Twelve million a year are wanted of this throw-away hand tool, which pulls a clogged wax filter out of a hearing aid and presses in a new one.

It waits in a pocket 13.4 mm wide and 2.9 mm high, narrowing to 1.7 mm high along the side edges. From an origin on the pocket's centreline, y outward, a 3 mm post stands at (0.6, 1) and the back wall is at y=-2.3. A slot 1.3 mm wide, for the bare end only, starts at (3.75, -0.1). The mouth is at y=6.2, and the tool may reach y=18.

Filters have a 2 mm flange and a 0.9 mm mouth, 0.25 mm deep, then a 1.1 mm bore down to 1.25 mm. The hearing aid grips them with about 1.5 N.

Drawing the tool should take 1 to 5 N. A fingertip may push it home with 20 N.

Two pins and a latch must all spring, so I choose acetal, injection moulded and parted in the plane of the pins. The plate is 13 mm wide and 1.4 mm thick, with edges raised to 1.46 mm, which leaves 0.2 mm at each side and 0.12 mm above and below at the edges.

A notch fits the post. One cheek is a finger tapering from 2.1 to 0.8 mm, with a catch that stands 0.24 mm into the throat. The draw force is to be tested.

The removal pin at x=3.75 is slit, with one half on a spring blade. Its barb is 1.15 mm wide, closes to 0.88 mm to pass the mouth, and opens behind it with a square back. It clears the slot by 0.075 mm a side.

The other pin, at x=-3.75, carries the new filter on a 0.88 mm stub. A ramped bead only 0.11 mm high is meant to let go before the hearing aid does.

Outside the pocket the grip has a 2.8 mm rim and three ribs underneath.

CAD program (FreeCAD, mm):

```python
"""Tool. A flat grip with a raised rim, a notch whose finger catches the post, and a split pin on each leg."""

import FreeCAD as App
import Part
from FreeCAD import Vector
from math import atan2, cos, degrees, pi, radians, sin, sqrt, tan

DRAFT = 1
TOOL_W, NOSE_L, TIP_GAP = 13, 5.1, 2.3  # TIP_GAP only carries the outline in legs() clear of the tip
PLATE_T, RIM_T, RIM_R, EDGE_R = 1.4, 3.2, 1.5, 0.3
DISH_W, DISH_INSET, COVE_R = 13.4, 1.1, 0.8
TOOL_L, LEG_EXTRA, LEG_CHAMFER, LEG_R = 14.5, 0.3, 0.7, 0.7
FINGER_Y, FINGER_ROOT_W, FINGER_TIP_W, FINGER_GAP = 5, 2.1, 0.8, 0.7  # one cheek of the notch is a spring, so that the catch outlasts moulding scatter
CATCH, CATCH_R = 0.24, 0.35
PIN_X, BOSS_D, BOSS_TAIL_D, BOSS_L = 3.75, 2.3, 1.2, 4.5
STEM_D, BLADE_W = 0.88, 0.8  # each pin is slit, and one half of it stands on a spring blade
STUB_L, STUB_CHAMFER, STUB_SLIT_W, STUB_SLIT_Y = 1.15, 0.1, 0.3, 2.7  # insertion pin
BEAD_H, BEAD_RAMP, BEAD_LAND = 0.11, 30, 0.25
PIN_L, PIN_TIP_D, PIN_SLIT_W, PIN_SLIT_Y = 0.8, 0.35, 0.35, 5  # removal pin
STEM_L, BARB_D, BARB_LAND = 0.33, 1.15, 0.08  # the barb springs out against the bore, and also hooks other makes' lips of 1.0
GRIP_RIBS, GRIP_Y, GRIP_PITCH, GRIP_L, GRIP_R, GRIP_H = 3, 9, 1.8, 6, 0.5, 0.25  # underneath
POST_X, POST_Y, POST_D = 0.6, 1, 3  # off centre, so that a tool fits one way up only
LIP_L = 0.25
SEAT = TIP_GAP + TOOL_L
FLANK = POST_X - POST_D / 2  # the finger's inner face
FINGER_X, FINGER_ROOT_Y = FLANK - FINGER_TIP_W / 2, FINGER_Y - FINGER_GAP / 2
CATCH_Y = POST_Y - sqrt(CATCH * (POST_D + 2 * CATCH_R - CATCH))  # the catch just touches the seated post
FILTER_SEAT = App.Placement(Vector(-PIN_X, -LEG_EXTRA, 0), App.Rotation(Vector(1, 0, 0), 90))
REMOVER_SEAT = App.Placement(Vector(PIN_X, 0, 0), App.Rotation(Vector(1, 0, 0), 90))


def arc(x, y, r, start, end):
    """Three points on an arc about (x, y), between two angles in degrees."""
    return [(x + r * cos(radians(a)), y + r * sin(radians(a))) for a in (start, (start + end) / 2, end)]


def wire(pieces, z=0):
    """A closed wire at height z; lines join its pieces, each of which is a single point or an arc."""
    pieces = [[Vector(x, y, z) for x, y in piece] for piece in pieces]
    edges = []
    for piece, following in zip(pieces, pieces[1:] + pieces[:1]):
        if len(piece) == 3:
            edges.append(Part.Arc(*piece).toShape())
        edges.append(Part.makeLine(piece[-1], following[0]))
    return Part.Wire(edges)


def drafted(outline):
    """A solid with draft both ways from z = 0; outline(shift) gives its pieces with the walls moved by shift."""
    h = RIM_T / 2
    shift = h * tan(radians(DRAFT))
    sections = [wire(outline(shift), -h), wire(outline(0), 0), wire(outline(shift), h)]
    return Part.makeLoft(sections, True, True)


def turned(*outline):
    """A round solid about z, from the (radius, z) corners of its outline."""
    corners = [(0, outline[0][1]), *outline, (0, outline[-1][1]), (0, outline[0][1])]
    profile = Part.makePolygon([Vector(0, r, z) for r, z in corners])  # the seam at +y falls in the pins' slits
    return Part.Face(profile).revolve(Vector(0, 0, 0), Vector(0, 0, 1), 360)


def tongue(width, tip, z):
    """A strip that rises from height z and runs from beyond the legs to an oval end at y = tip."""
    x, y = width / 2, tip - NOSE_L
    a, b = Vector(x, -NOSE_L, z), Vector(x, y, z)
    c, d = Vector(-x, y, z), Vector(-x, -NOSE_L, z)
    nose = Part.Ellipse(Vector(0, y, z), x, NOSE_L).toShape(0, pi)
    outline = Part.Wire([Part.makeLine(a, b), nose, Part.makeLine(c, d), Part.makeLine(d, a)])
    return Part.Face(outline).extrude(Vector(0, 0, RIM_T))


def slot(center, end, width):
    """A drafted slot, from its centre and the centre of one end."""
    dx, dy = end[0] - center[0], end[1] - center[1]
    angle = degrees(atan2(dy, dx))

    def outline(shift):
        r = width / 2 + shift
        return [
            arc(center[0] + dx, center[1] + dy, r, angle - 90, angle + 90),
            arc(center[0] - dx, center[1] - dy, r, angle + 90, angle + 270),
        ]

    return drafted(outline)


def finger_dish():
    """The hollow in each face of the grip, which leaves a raised rim round its end."""
    dish = tongue(DISH_W, TOOL_L - DISH_INSET, PLATE_T / 2)
    floor = [e for e in dish.Edges if e.BoundBox.ZMax < PLATE_T / 2 + 0.01 and e.BoundBox.YMax > 0]
    return dish.makeFillet(COVE_R, floor)


def legs():
    """The tool's inner end: a notch between two legs, and a tapered spring finger whose catch clicks in behind the post."""
    corner = TOOL_W / 2 - LEG_CHAMFER
    setback = LEG_R * tan(radians(22.5))  # from the corner to each end of its rounding
    cheek = POST_X + POST_D / 2

    def outline(shift):
        left = arc(-corner + setback, LEG_R - LEG_EXTRA, LEG_R - shift, 225, 270)
        right = arc(corner - setback, LEG_R, LEG_R - shift, 270, 315)
        return [
            [(left[0][0] - SEAT, left[0][1] + SEAT)],
            left,
            [(FLANK - shift, shift - LEG_EXTRA)],
            arc(POST_X, POST_Y, POST_D / 2 + shift, 180, 0),
            arc(cheek + CATCH_R, CATCH_R, CATCH_R - shift, 180, 270),
            right,
            [(right[-1][0] + SEAT, right[-1][1] + SEAT)],
        ]

    end = drafted(outline)
    for side in (1, -1):
        tip, root = (FINGER_X + side * (width + FINGER_GAP) / 2 for width in (FINGER_TIP_W, FINGER_ROOT_W))
        end = end.cut(slot(((tip + root) / 2, (FINGER_ROOT_Y - 2 * LEG_EXTRA) / 2), (root, FINGER_ROOT_Y), FINGER_GAP))
    h = RIM_T / 2
    r = CATCH_R - h * tan(radians(DRAFT))
    catch = turned((r, -h), (CATCH_R, 0), (r, h))
    return end.fuse(catch.translated(Vector(FLANK + CATCH - CATCH_R, CATCH_Y, 0)))


def boss():
    """The tapered root of each pin."""
    return Part.makeCone(BOSS_TAIL_D / 2, BOSS_D / 2, BOSS_L, Vector(0, 0, -BOSS_L))


def insertion_pin():
    """A tapered boss and a stub that steadies the new filter; a ramped bead on its sprung half lies behind the lip, and lets go at a light pull."""
    r, crest = STEM_D / 2, LIP_L + BEAD_H / tan(radians(BEAD_RAMP))
    stub = turned((r, 0), (r, STUB_L - STUB_CHAMFER), (r - STUB_CHAMFER, STUB_L))
    bead = turned((r - 2 * BEAD_H, 2 * LIP_L - crest), (r, crest), (r, crest + BEAD_LAND), (r - 2 * BEAD_H, STUB_L - STUB_CHAMFER))
    return boss().fuse(stub).fuse(bead.translated(Vector(BEAD_H, 0, 0)))


def removal_pin():
    """A tapered boss and a stem with a square-backed barb on each half; sprung together, the two make one round head that passes the old filter's lip."""
    r = STEM_D / 2
    pin = boss().fuse(turned((r, 0), (r, STEM_L)))
    barb = turned((r, STEM_L), (r, STEM_L + BARB_LAND), (PIN_TIP_D / 2, PIN_L))
    for side in (-1, 1):
        pin = pin.fuse(barb.translated(Vector(side * (BARB_D - STEM_D) / 2, 0, 0)))
    return pin


def slits():
    """One through each pin, which also takes up displaced wax, and a slot that frees the removal pin's blade."""
    beside = PIN_X + (PIN_SLIT_W + FINGER_GAP) / 2 + BLADE_W
    return [
        slot((-PIN_X, 0), (-PIN_X, STUB_SLIT_Y), STUB_SLIT_W),
        slot((PIN_X, 0), (PIN_X, PIN_SLIT_Y), PIN_SLIT_W),
        slot((beside, 0), (beside, PIN_SLIT_Y), FINGER_GAP),
    ]


def grip_rib():
    x = GRIP_L / 2 - GRIP_R
    profile = wire([arc(-x, 0, GRIP_R, 180, 90), arc(x, 0, GRIP_R, 90, 0)])
    return Part.Face(profile).revolve(Vector(0, 0, 0), Vector(1, 0, 0), 360)


tool = tongue(TOOL_W, TOOL_L, -RIM_T / 2)
rim = [e for e in tool.Edges if e.BoundBox.ZLength < 0.01 and e.BoundBox.YMax > 0]
tool = tool.makeFillet(RIM_R, rim)
dish = finger_dish()
tool = tool.cut(dish).cut(dish.mirror(Vector(0, 0, 0), Vector(0, 0, 1)))
lengthwise = [e for e in tool.Edges if e.BoundBox.XLength < 0.01 and e.BoundBox.ZLength < 0.01]
ridges = sorted(lengthwise, key=lambda edge: -abs(edge.CenterOfMass.z))[:4]
tool = tool.makeFillet(EDGE_R, ridges).common(legs())
for pin, seat in ((insertion_pin(), FILTER_SEAT), (removal_pin(), REMOVER_SEAT)):
    pin.Placement = seat
    tool = tool.fuse(pin)
for slit in slits():
    tool = tool.cut(slit)
for i in range(GRIP_RIBS):
    y = GRIP_Y + (i - (GRIP_RIBS - 1) / 2) * GRIP_PITCH
    tool = tool.fuse(grip_rib().translated(Vector(0, y, GRIP_R - GRIP_H - PLATE_T / 2)))

result = tool.removeSplitter()
Part.show(result)
```
